This part closes the back of a robot joint over its drive board and must keep out splashes (IP54) and survive knocks. The joint's barrel is 91 mm in diameter and ends in a rim that slants by 24°, crosses the barrel's axis 28.5 mm above the side port's axis and is highest over the port; a step of 90.2 mm diameter stands 2 mm higher all round and presses on a foam seal 2 mm thick. Three M3 posts end 45.6 mm above the port's axis, on a radius of 37 mm, at 60°, 180° and 300° from the port, and take M3 x 6 button head sealing screws, with an O-ring let into the head. Wires arch up to 50 mm above the port's axis, near the middle and again 33 mm out toward the port. 8,000 are needed a year.

At 8,000 a year a mould pays, and PC-ABS takes knocks. Above the skirt the wall is about 2 mm, and 1.6 mm round the screw pockets, so that most of it cools evenly. At the dome's edge over the port it grows to 3 mm, which cools last and may sink; the inside must be brought to 2 mm from the outside there before the mould is cut.

A skirt reaches over the rim's step and centres the cap. Its play at the step is 0.23 mm a side at the mouth and 0.13 mm at the step's top, so it starts easily and ends closer. Outside, the skirt is 93 mm across, 1 mm a side over the barrel, and stops 0.4 mm above the rim, so the posts and the seal set the cap's height. The seal's seat leaves 1.3 mm for the 2 mm foam.

Three open pockets take the screw heads down to the posts, where 2 mm of plastic is clamped on metal and cannot bend. The O-ring in each head seals its hole; a plain screw would let water through to the board. The top lies 57 mm up at the axis, so its inner face at 55 mm clears the wires; it rises toward the port, and is about 56 mm up over the wires there. Dome and pockets taper so that the part leaves the mould.

The model, in build123d:

```python
"""Large cap."""

from dataclasses import dataclass
from functools import cache
from math import atan, cos, degrees, radians, sin, sqrt, tan
from build123d import *

METRIC = {2: (0.4, 2.4, 3.8, 1.5), 2.5: (0.45, 2.9, 4.5, 2), 3: (0.5, 3.4, 5.5, 2.5), 4: (0.7, 4.5, 7, 3), 6: (1, 6.6, 10, 5)}
CIRCLIPS = {20: (19, 1.2, 2.6, 4, 2), 25: (23.9, 1.2, 3, 4.4, 2), 32: (30.3, 1.5, 3.6, 5.2, 2.5)}
FLAT_RING = 1.2
WEAR_LIP = 0.8
SEAM_GAP = 0.4
FLANGE_WEB = 2
PRELOAD_GAP = 1.5
SEAL_GAP = 0.5
SEAL_FLOOR = 1
NOSE_RELIEF = 1
HEAD_W = 8
HEAD_GAP = 0.4
PLATE_Z = 15
PLATE_T = 2
BOARD_RISE = 8
BOARD_T = 1.6
BOARD_Z = PLATE_Z + PLATE_T + BOARD_RISE
POSTS = (60, 180, 300)
BRAKE_AT = 120
RIM_H = 2
RIM_STEP = 0.4
GASKET_GAP = 1.4
CAP_WALL, CAP_GAP, CAP_BEAD, CAP_BEAD_H, CAP_NOTCH, CAP_TAPER = 2, 0.4, 1, 5, 6.6, 1.5
BLISTER_W, BLISTER_H = 15, 22


@dataclass(unsafe_hash=True)
class Joint:
    """One size of joint. Its axis is z, with the output below and the cap above; the port's axis is +x."""

    name: str
    r: float  # barrel
    port_r: float
    port: float  # axis to the port's shoulder
    blend: float
    nose: float  # port's axis to the flat ring of the output
    ring: float  # width of a flat ring
    rim: float  # the cap's slanted seat, at the axis
    slant: float
    top: float  # the cap's top, at the axis
    top_slant: float
    crown: float
    blister: bool
    spigot: float
    seam_m: float
    seam_l: float
    screws: int  # in a seam, and in the circular spline
    gear: int  # frame size of the strain wave gear
    gear_d: float
    gear_pcd: float
    gear_m: float
    gear_l: float
    gear_screws: int  # each goes into a rib
    spline_d: float
    spline_w: float
    spline_m: float
    spline_l: float
    rollers_d: float
    rollers_w: float
    rollers_foot: float  # from the circular spline to the outer ring
    brim: float
    shaft_d: float
    shaft_bore: float
    bearing: int
    bearing_d: float
    bearing_w: float
    seal_d: float
    seal_w: float
    preload: tuple  # of the shaft's bearings: the wave spring's width, thickness, nested turns and newtons
    stator_d: float
    stator_bore: float
    stack: float
    stack_lift: float  # over the rear seal's floor; the winding hangs round the bearing's boss
    overhang: float
    slots: int
    rotor_bore: float
    star_bore: float
    clutch_t: float
    clutch_force: float  # of the wave washer on the brake star
    encoder_d: float
    heads_at: float
    post_r: float
    cap_post: float
    heat_bridge: bool = False

    def __post_init__(self):
        self.collar_r, self.collar = self.port_r - FLAT_RING, self.ring - SEAM_GAP
        self.throat = self.spigot / 2 - 1.2
        self.end, self.face = WEAR_LIP - self.nose, -self.nose - self.ring
        self.flange_h = FLANGE_WEB + self.seal_w + PRELOAD_GAP + self.bearing_w
        self.gear_h = self.spline_w + self.rollers_w + self.brim
        self.gear_z = self.face + self.flange_h
        self.seat = self.gear_z + self.gear_h
        self.nose_d, self.pilot_z = self.gear_d + NOSE_RELIEF, self.gear_z + self.spline_w + self.rollers_foot + 0.5
        self.seal_z = self.seat + self.bearing_w + SEAL_GAP
        self.seal_top = self.seal_z + self.seal_w
        self.stack_z = self.seal_top + SEAL_FLOOR + self.stack_lift
        self.deck = self.stack_z + self.stack
        self.pitch_d = round(self.gear * 2.54, 1)
        self.spline_pcd = self.spline_d - 2 * self.spline_m
        self.spline_sunk = self.flange_h + self.spline_w + 2 * self.spline_m - 1 - self.spline_l
        self.race_z = self.spline_w + (self.rollers_foot + self.rollers_w) / 2
        self.generator_bore, self.hub_bore = self.shaft_d + 2.5, self.shaft_d - 0.5
        self.pin_r, self.board_r = self.stator_d / 2 + 4, self.r - 3.7
        self.groove, self.clip_t = CIRCLIPS[self.star_bore][:2]
        self.encoder_bore = self.star_bore - 1
        self.head_r = self.encoder_d / 2 + HEAD_GAP + HEAD_W / 2
        self.boss_z = self.deck + BOARD_Z + BOARD_T + self.cap_post


LARGE = Joint(
    "Large", r=45.5, port_r=44.5, port=54.5, blend=8.5, nose=55.5, ring=10, rim=28.5, slant=24, top=57, top_slant=3, crown=14, blister=False,
    spigot=81, seam_m=4, seam_l=10, screws=12, gear=17, gear_d=80, gear_pcd=74, gear_m=3, gear_l=25, gear_screws=12,
    spline_d=60, spline_w=6.5, spline_m=3, spline_l=20, rollers_d=65, rollers_w=16, rollers_foot=1, brim=3,
    shaft_d=25, shaft_bore=16, bearing=6805, bearing_d=37, bearing_w=7, seal_d=32, seal_w=4, preload=(2.2, 0.5, 2, 120),
    stator_d=60, stator_bore=43, stack=16, stack_lift=1, overhang=4.5, slots=18, rotor_bore=33,
    star_bore=32, clutch_t=0.6, clutch_force=150, encoder_d=40, heads_at=210, post_r=37, cap_post=15, heat_bridge=True)
ON_FLOOR = (Align.CENTER, Align.CENTER, Align.MIN)
HANGING = (Align.CENTER, Align.CENTER, Align.MAX)


def slope(angle):
    return tan(radians(angle))


def polar(r, angle):
    return r * cos(radians(angle)), r * sin(radians(angle))


def circle(r, angles, z=0, down=False):
    """Places on a bolt circle; their z looks up, or down."""
    return [Pos(*polar(r, a), z) * Rot(180 * down, 0, 0) for a in angles]


def slanted(z, angle):
    run, rise = polar(1, angle)
    return Plane((0, 0, z), x_dir=(run, 0, rise), z_dir=(-rise, 0, run))


def slanted_disc(r, z, angle):
    """What a slanted plane cuts from a round bar."""
    with BuildSketch(slanted(z, angle)) as sketch:
        Ellipse(r / cos(radians(angle)), r)
    return sketch.sketch


@cache
def cap_dome(j, wall=0):
    """From the slanted bead the sections level out and draw in to the flat top."""
    foot = j.rim + (RIM_H if wall else CAP_GAP + CAP_BEAD_H - 1)
    with BuildPart() as dome:
        sections = []
        for up in (sin(radians(a)) for a in range(0, 91, 3)):
            inset = CAP_TAPER * up + (j.crown - wall) * (1 - sqrt(1 - 0.992 * up ** 4.5))
            angle = degrees(atan((1 - up) * slope(j.slant) + up * slope(j.top_slant)))
            sections.append(slanted_disc(j.r - 0.1 - 0.9 * wall - inset, foot + (j.top - wall - foot) * up, angle))
        loft(sections)
    return dome.part


def cap_notches(j, wall=0):
    """The three open pockets for the screw heads; with a wall, the bosses round them."""
    with BuildPart() as notches:
        with BuildSketch(Plane.XY.offset(j.boss_z + CAP_WALL - wall)):
            with PolarLocations(j.post_r + 6, len(POSTS), POSTS[0]):
                SlotCenterToCenter(12, CAP_NOTCH + 1.6 * wall)
        extrude(amount=20, taper=-1.5)
    return notches.part


def cap_blister(j, wall=0):
    """A raised panel on the side, only for a joint with blister=True; this cap has none."""
    foot, height = j.rim + polar(j.r, BRAKE_AT)[0] * slope(j.slant), BLISTER_H - wall
    with BuildPart() as blister:
        with BuildSketch(Plane.XY.offset(foot)):
            with PolarLocations(j.r, 1, BRAKE_AT):
                Rectangle(12, BLISTER_W - 2 * wall)
        extrude(amount=height, taper=1)
        with Locations((0, 0, foot)):
            Cone(j.r + 0.3 - wall, j.r + 0.05 - wall, BLISTER_H + 1, align=ON_FLOOR, mode=Mode.INTERSECT)
        split(bisect_by=slanted(j.rim + RIM_H + 1, j.slant), keep=Keep.TOP)
    return blister.part


@cache
def cap_skin(j):
    foot = j.rim + CAP_GAP
    with BuildPart() as skin:
        loft([slanted_disc(j.r + CAP_BEAD - inset, foot + up, j.slant) for inset, up in ((0, 0), (0.15, CAP_BEAD_H - 1.2), (1.6, CAP_BEAD_H))], ruled=True)
        add(cap_dome(j))
        if j.blister:
            add(cap_blister(j))
        add(cap_notches(j), mode=Mode.SUBTRACT)
    return skin.part


@cache
def cap_room(j):
    """The bead is a skirt that reaches over the housing's rim; the gasket lies in its rebate"""
    with BuildPart() as room:
        loft([slanted_disc(j.r - RIM_STEP + play, j.rim + up, j.slant) for play, up in ((0.25, 0), (0.05, RIM_H + GASKET_GAP))], ruled=True)
        add(cap_dome(j, CAP_WALL))
        if j.blister:
            add(cap_blister(j, CAP_WALL))
        add(cap_notches(j, CAP_WALL), mode=Mode.SUBTRACT)
        with Locations(*circle(j.post_r, POSTS, j.boss_z)):
            Cylinder(METRIC[3][1] / 2, CAP_WALL, align=ON_FLOOR)
        with Locations(*circle(j.post_r, POSTS[1:2], j.boss_z)):  # room for the post on the low side
            Cone(3.4, 3.2, 12, align=HANGING)
    return room.part


@cache
def make_cap(j):
    with BuildPart() as cap:
        add(cap_skin(j))
        add(cap_room(j), mode=Mode.SUBTRACT)
    return cap.part


result = make_cap(LARGE)
```
